- Roof and upper sides of an 80 g folding quadcopter that gets dropped from 1 m. 100,000 a year.
- Datum: body centre on the ground, nose toward −x, z up, in mm.
- Lower shell: meets this part at z 5.6 at nose and tail, and at z 13, the top of its battery bay, along the inner walls of the side recesses (|y| about 14 to 15). Six 1.7 x 6 screws come from below, heads seated at (±54, ±11.5, 14.4) and (−9, ±8, 19.4). Locating sockets Ø3.96 lie 1.2 to 2.2 above each seat.
- Arms: roots Ø10.8 x 10.8 on vertical axes (±50, ±27), mid-height 10 in front, 7.5 behind. They open 12° beyond square and fold in along the sides; stowed propellers reach z 22.2. The rear blades, up to z 18.8, then reach in to |y| 9.4. A retainer, a disc with two screws, holds each root down; the screw heads stand 6.4 above the arm's mid-height, and the motor leads leave over them toward the centre line.
- Button Ø12 at x 20.8, with a Ø14 flange whose top lies at z 25.3; status windows Ø4.8 at x 35.6, y ±2.25, on a flange 6.8 x 11.3 whose top lies at z 25.6.
- Lamp windows at z 11.7: 15 x 4.4 in the nose at y ±21.8, 14 x 3.2 in the tail at y 0.
- Camera block 8.8 wide and 10.2 high, looking out through the nose and tilting up to 30° down; its pins Ø2.5 at x −60.7, z 11.6, borne at |y| 5.05 to 6.45.
- Room: 150 x 75 x 32.

This is a large, light cover with openings on every side, so I mould it in ABS with a basic wall of 1 mm. It draws straight up. Arm notches, side recesses and camera opening all run out at the rim, where the core can form them. Only the three lamp windows lie closed in the end walls, and they need slides.

The recess edge rises to z 22.8 at mid-length, 0.6 above the stowed propellers. A raised band runs along the roof; it is hollowed underneath from nose to tail and on down both end walls to the rim, which leaves 1 to 1.2 mm of wall, so it doesn't sink in cooling. The four raised panels are cored for the same reason, but only as far as x ±43.5; their ends beyond it are still about 1.7 mm thick, and sink marks will show there. Before the mould is cut, the coring must run on to just inside the panels' ends, which leaves 1.4 mm, as around their pockets. A hollow that ended at x ±51 would leave the band 1.7 to 2.2 mm thick beyond it, right down to the rim, and sink marks would show there. They would also show over the four end posts if their pilots went no deeper past the screws than those of the middle posts, for about 3.5 mm of solid plastic would lie above. So the end pilots go 2 mm deeper, which leaves about 1.5 mm. Marks are still likely where the posts, the 1.6 mm camera ribs and the 1.3 mm recess walls join the skin, for a 1 mm wall hides ribs of no more than about 0.6 mm. At the tail lamp the hollow takes 0.7 mm off the inside of the wall, so I ask the tail lens's designer to bring its flange out by as much; otherwise it doesn't reach the wall that it is glued to.

Six posts come down to the screws. Their ends, about Ø3.7, enter the lower shell's sockets and locate the two shells, and each has a 1.4 mm pilot for the thread-forming screw. Two ribs reach down to the camera's tilt axis and close over its pins with half-bores of Ø2.7. The button gets 0.2 mm of play all round, the status windows 0.1 mm.

The model, in CadQuery:

```python
"""Top shell."""

import math
import cadquery as cq

WALL = 1.0
DRAFT = 0.7  # in degrees, wherever a call gives no other
SKIN_DRAFT = 1.0
HALF_WIDTH = 32.5
PARTING = 5.6  # where the two shells meet at nose and tail
SKIN_ROWS = [(0, 64.6, 27.1), (8, 64.4, 26.9), (15, 63.7, 26.4), (21, 62.6, 25.8), (26, 61.1, 25.1), (29.5, 59.5, 24.5), (32, 57.9, 24), (34, 56.2, 23.5)]
SHOULDER = 0.25  # how much squarer the profile is at the sides than in the middle
SKIN_PROFILE = [(1, 0), (0.993, 0.25), (0.972, 0.5), (0.93, 0.71), (0.877, 0.83), (0.8, 0.905), (0.68, 0.957), (0.48, 0.987), (0.25, 0.997)]
BAND_HALF, BAND_RISE, BAND_EDGE = 12.2, 1.05, 0.6
END_RISE = 0.7  # share of their height that band and panels keep at nose and tail
BAND_HOLLOW = 10.3  # half width of the recess under the band, which runs from rim to rim
PANEL_RISE, POCKET_RISE = 0.7, 0.3
PANEL_SLOPE, PANEL_END_SLOPE = 35, 6  # its edges stand steeper where the roof falls away
PANEL, PANEL_LEVEL = [(4.6, 9), (19.4, 28), (49.6, 26.9), (52.8, 20.7), (55.4, 16), (61.5, 9)], 24.8  # in plan, at that height
POCKET, POCKET_LEVEL = [(6, 15.2), (12.6, 24), (33.6, 24), (27.3, 15.2)], 26.5
PANEL_HOLLOW = [(10.5, 12.6), (21, 26), (43.5, 25.4), (43.5, 12.6)]  # the roof is cored out under each panel
BELLY_HALF = 15
RECESS_END = 44.5
BLADE_WINDOW = (-28, 43.3, 19.8)  # in each recess wall, under the eaves, for the stowed rear blade: from x, to x, top
EAVE = [(48.2, 21.1), (40, 22.1), (22, 22.7), (0, 22.8)]  # lower edge of the roof over a recess
DECK = 13  # top of the battery bay
END_BOSS, MID_BOSS = (54, 11.5, 14.4), (-9, 8, 19.4)  # seats of the shell screws' heads
BOSSES = [(x, s * y, z) for x, y, z in ((-END_BOSS[0], *END_BOSS[1:]), MID_BOSS, END_BOSS) for s in (-1, 1)]
SPIGOT_D = 3.8
SPIGOT_Z = 1.2
SHELL_SCREW, SHELL_SCREW_L = 1.7, 6
PILOT = 0.8  # pilot hole of a thread-forming screw, as a share of its diameter
LAMP_Z = 11.7
HEADLIGHT = (21.8, 15, 4.4)  # y of the middle, length, height
TAIL_LIGHT = (0, 14, 3.2)
BUTTON_X = 20.8
BUTTON_D = 12
STATUS_X, STATUS_PITCH, STATUS_D = 35.6, 4.5, 4.8
ROOF_SEAT = 25.6  # underside of the seats of button and status lens
CAMERA_X = -60.7
CAMERA_Z = 11.6
WINDOW_HALF = 4.6
WINDOW_TOP = 17.5
TRUNNION_D, TRUNNION_PLAY, CRADLE_Y = 2.5, 0.2, (5.05, 6.45)
PIVOT_X, PIVOT_Y = 50, 27
ARM_Z = {-1: 10, 1: 7.5}  # the rear arms lie lower, so that the stowed blades cross
SWEEP = 12
TUCK = {-1: 0, 1: 8}  # a stowed arm points this far inward
ROOT_H = 5.4
NECK_R = 5.25
STOP_WALL_Y = {sx: PIVOT_Y - ((PIVOT_X - RECESS_END) * math.sin(math.radians(tuck)) + NECK_R) / math.cos(math.radians(tuck)) + 0.08 for sx, tuck in TUCK.items()}
CORNERS = [(sx, sy) for sx in (-1, 1) for sy in (-1, 1)]


def tan(degrees):
    return math.tan(math.radians(degrees))


def drawn_in(points, by, z):
    """A polygon at height z, its sides moved inward."""
    ring = [cq.Vector(x, y, z) for x, y in points]
    turn = math.copysign(1, sum(a.cross(b).z for a, b in zip(ring, ring[1:] + ring[:1])))
    inward = [cq.Vector(0, 0, turn).cross(b - a).normalized() for a, b in zip(ring, ring[1:] + ring[:1])]
    corners = [p + (m + n) * (by / (1 + m.dot(n))) for p, m, n in zip(ring, inward[-1:] + inward, inward)]
    return cq.Wire.makePolygon(corners, close=True)


def prism(points, z0, z1, draft=DRAFT, level=None):
    """A polygon drawn at z0, or at level, whose sides lean in by the draft on their way from z0 to z1."""
    lean, level = math.copysign(1, z1 - z0) * tan(draft), z0 if level is None else level
    return cq.Workplane(obj=cq.Solid.makeLoft([drawn_in(points, (z - level) * lean, z) for z in (z0, z1)], True))


def block(x0, x1, y0, y1, z0, z1, draft=DRAFT):
    return prism([(x0, y0), (x1, y0), (x1, y1), (x0, y1)], z0, z1, draft)


def peg(x, y, z0, z1, d, draft=DRAFT):
    """A round boss or core pin of diameter d at z0, which narrows by the draft toward z1."""
    plane, height = cq.Plane((x, y, z0), (1, 0, 0), (0, 0, z1 - z0)), abs(z1 - z0)
    if draft:
        solid = cq.Solid.makeCone(d / 2, d / 2 - height * tan(draft), height)
    else:
        solid = cq.Solid.makeCylinder(d / 2, height)
    return cq.Workplane(obj=solid.moved(plane.location))


def pilot(x, y, z0, z1, screw):
    """The pilot hole of a thread-forming screw, with its lead-in."""
    r, way = round(PILOT * screw, 1) / 2, math.copysign(1, z1 - z0)
    profile = [(0, z0), (r + 0.2, z0), (r, z0 + 0.2 * way), (r - abs(z1 - z0) * tan(0.55), z1), (0, z1)]
    return cq.Workplane("XZ").polyline(profile).close().revolve(360, (0, 0), (0, 1)).translate((x, y, 0))


def quarter(points, sx, sy):
    return [(sx * x, sy * y) for x, y in points]


def skin_rows(rise):
    """The rows of both sides, moved out by rise."""
    rows = [(-y, a, h) for y, a, h in SKIN_ROWS[:0:-1]] + SKIN_ROWS
    near = zip(rows[:1] + rows, rows, rows[1:] + rows[-1:])
    moves = {1: rise * END_RISE if rise > 0 else rise, 2: rise}
    return [(r[0], *(r[i] + move * math.hypot(1, (q[i] - p[i]) / (q[0] - p[0])) for i, move in moves.items())) for p, r, q in near]


def skin(rise, inset=0.0):
    """The pillow above the parting, grown by rise and shortened by inset at nose and tail; it runs on past the flat sides."""
    shares = [(-u, v) for u, v in SKIN_PROFILE] + [(0, 1)] + SKIN_PROFILE[::-1]
    run = [0]
    for (u0, v0), (u1, v1) in zip(shares, shares[1:]):
        run.append(run[-1] + math.hypot((u1 - u0) * SKIN_ROWS[0][1], (v1 - v0) * (SKIN_ROWS[0][2] - PARTING)))
    lean = tan(SKIN_DRAFT + 0.3)
    sections = []
    for y, a, h in skin_rows(rise):
        square = 1 - SHOULDER * (y / HALF_WIDTH) ** 2
        points = [cq.Vector(u * (a - inset), y, PARTING + v ** square * (h - PARTING)) for u, v in shares]
        roof = cq.Edge.makeSpline(points, tangents=[cq.Vector(lean, 0, 1), cq.Vector(lean, 0, -1)], parameters=run, scale=False)
        sections.append(cq.Wire.assembleEdges([roof, cq.Edge.makeLine(points[-1], points[0])]))
    return cq.Workplane(obj=cq.Solid.makeLoft(sections))


def strip(half, draft=SKIN_DRAFT):
    """All that lies within half of the centre line."""
    return prism([(-80, -half), (80, -half), (80, half), (-80, half)], PARTING - 1, 35, draft, PARTING)


def pillow(rise, half, edge):
    """The skin between two flat sides, with its two long edges rounded."""
    return skin(rise).intersect(strip(half)).edges().sort(lambda e: e.Length())[-2:].fillet(edge)


def panel(sx, sy):
    """A raised panel with sloping edges, and the shallow pocket in it."""
    plan = quarter(PANEL, sx, sy)
    sides = prism(plan, 16, 28.5, PANEL_SLOPE, PANEL_LEVEL).intersect(prism(plan, 15, 29, PANEL_END_SLOPE, PANEL_LEVEL + 5))
    pocket = prism(quarter(POCKET, sx, sy), 29, 24, PANEL_SLOPE, POCKET_LEVEL).cut(skin(POCKET_RISE))
    return skin(PANEL_RISE).intersect(sides).cut(pocket)


def arm_notch(sx, sy, inner=24):
    """The plan of the opening for an arm; its slanted side lies along the open arm."""
    edge = lambda y: PIVOT_X + (NECK_R + (y - PIVOT_Y) * math.sin(math.radians(SWEEP))) / math.cos(math.radians(SWEEP))
    return quarter([(20, inner), (edge(inner), inner), (edge(45), 45), (20, 45)], sx, sy)


def side_openings():
    """What the top shell lacks along its sides: four arm notches, and two recesses under the eaves."""
    cuts = [prism(arm_notch(sx, sy), ARM_Z[sx] - 6, ARM_Z[sx] + ROOT_H + 0.2, 0.6).translate((sx * 0.08, 0, 0)) for sx, sy in CORNERS]
    for sy in (-1, 1):
        cuts.append(
            cq.Workplane("XZ", origin=(0, sy * 30, 0))
            .spline([(-x, z) for x, z in EAVE[:-1]] + EAVE[::-1])
            .lineTo(EAVE[0][0] + 0.3, 4)
            .lineTo(-EAVE[0][0] - 0.3, 4)
            .close()
            .extrude(-sy * 15)
        )
    return cuts


def band_hollow():
    """The recess under the band, from nose to tail and down both end walls, where it leaves WALL at the rim."""
    return skin(0, WALL - BAND_RISE * END_RISE).intersect(block(-80, 80, -BAND_HOLLOW, BAND_HOLLOW, 30, PARTING - 1, -DRAFT))


def camera_window():
    return block(-75, CAMERA_X - 0.3, -WINDOW_HALF - 0.15, WINDOW_HALF + 0.15, 4, WINDOW_TOP)


def trunnion_bore():
    return cq.Workplane("XZ", origin=(CAMERA_X, 7.5, CAMERA_Z)).circle((TRUNNION_D + TRUNNION_PLAY) / 2).extrude(15)


def oblong(sx, y, length, height, inner=56.7, outer=80):
    """A lamp's oblong, carried along x through nose or tail."""
    return cq.Workplane("YZ", origin=(sx * inner, y, LAMP_Z)).slot2D(length, height).extrude(sx * (outer - inner))


def lamp_windows():
    y, length, height = HEADLIGHT
    return [oblong(-1, -y, length, height, 56), oblong(-1, y, length, height, 56), oblong(1, *TAIL_LIGHT, 60)]


def recess_wall(sy, outer, inner, z0, z1, thick):
    """The wall of a recess with its two returns. The stowed arms stop against the lower shell's returns, below z 13."""
    half = lambda sx: quarter([(RECESS_END, outer), (RECESS_END, STOP_WALL_Y[sx]), (RECESS_END + thick, STOP_WALL_Y[sx]), (RECESS_END + thick, inner)], sx, sy)
    return prism(half(1) + half(-1)[::-1], z0, z1, 0.6)


window = block(*BLADE_WINDOW[:2], -20, 20, DECK - 1, BLADE_WINDOW[2])
inside = [recess_wall(sy, BELLY_HALF + 0.05, BELLY_HALF - 1.25, 28, DECK, 1.3).cut(window) for sy in (-1, 1)]
for sx, sy in CORNERS:  # a hood over each retainer, with a wide gap for the motor leads
    x, y, foot = sx * PIVOT_X, sy * PIVOT_Y, ARM_Z[sx] + ROOT_H + 0.2
    hood = peg(x, y, 24, foot, 10.3).cut(peg(x, y, foot, 24, 8.1))
    inside.append(hood.cut(block(x - 2.9, x + 2.9, y - sy * 7, y, foot - 1, 25)))
under_band = [peg(x, y, 28, z + SPIGOT_Z, SPIGOT_D + (0.2 if abs(x) == END_BOSS[0] else 0.1), 0.6) for x, y, z in BOSSES]
under_band += [block(-66, CAMERA_X + 2.6, s * (CRADLE_Y[0] - 0.15), s * (CRADLE_Y[1] + 0.05), 25, CAMERA_Z) for s in (-1, 1)]
under_band += [peg(BUTTON_X, 0, 29, ROOF_SEAT, BUTTON_D + 3, 0), block(STATUS_X - 3.6, STATUS_X + 3.6, -6, 6, 29, ROOF_SEAT, 0)]

shell = pillow(0, HALF_WIDTH, WALL).union(pillow(BAND_RISE, BAND_HALF, BAND_EDGE))
for sx, sy in CORNERS:
    shell = shell.union(panel(sx, sy))
shell = shell.cut(skin(-WALL).intersect(strip(HALF_WIDTH - WALL))).cut(band_hollow())
panel_core = skin(POCKET_RISE - WALL)
for sx, sy in CORNERS:
    shell = shell.cut(panel_core.intersect(prism(quarter(PANEL_HOLLOW, sx, sy), 20, 30, 0)))
for opening in [*side_openings(), camera_window(), *lamp_windows()]:
    shell = shell.cut(opening)

for features, limit in ((inside, skin(-WALL / 2)), (under_band, skin(BAND_RISE / 2))):
    for feature in features:
        shell = shell.union(feature.intersect(limit))

# the end posts' pilots go deeper, so that no thick plastic lies over them
for x, y, z in BOSSES:
    shell = shell.cut(pilot(x, y, z + SPIGOT_Z, z + SHELL_SCREW_L + (3.1 if abs(x) == END_BOSS[0] else 1.1), SHELL_SCREW))
shell = shell.cut(trunnion_bore())
shell = shell.cut(peg(BUTTON_X, 0, 24, 30, BUTTON_D + 0.4, 0))
shell = shell.cut(peg(BUTTON_X, 0, ROOF_SEAT, ROOF_SEAT + 0.5, BUTTON_D + 1.1, 45))
for s in (-1, 1):
    shell = shell.cut(peg(STATUS_X, s * STATUS_PITCH / 2, 24, 30, STATUS_D + 0.2, 0))

result = shell
```
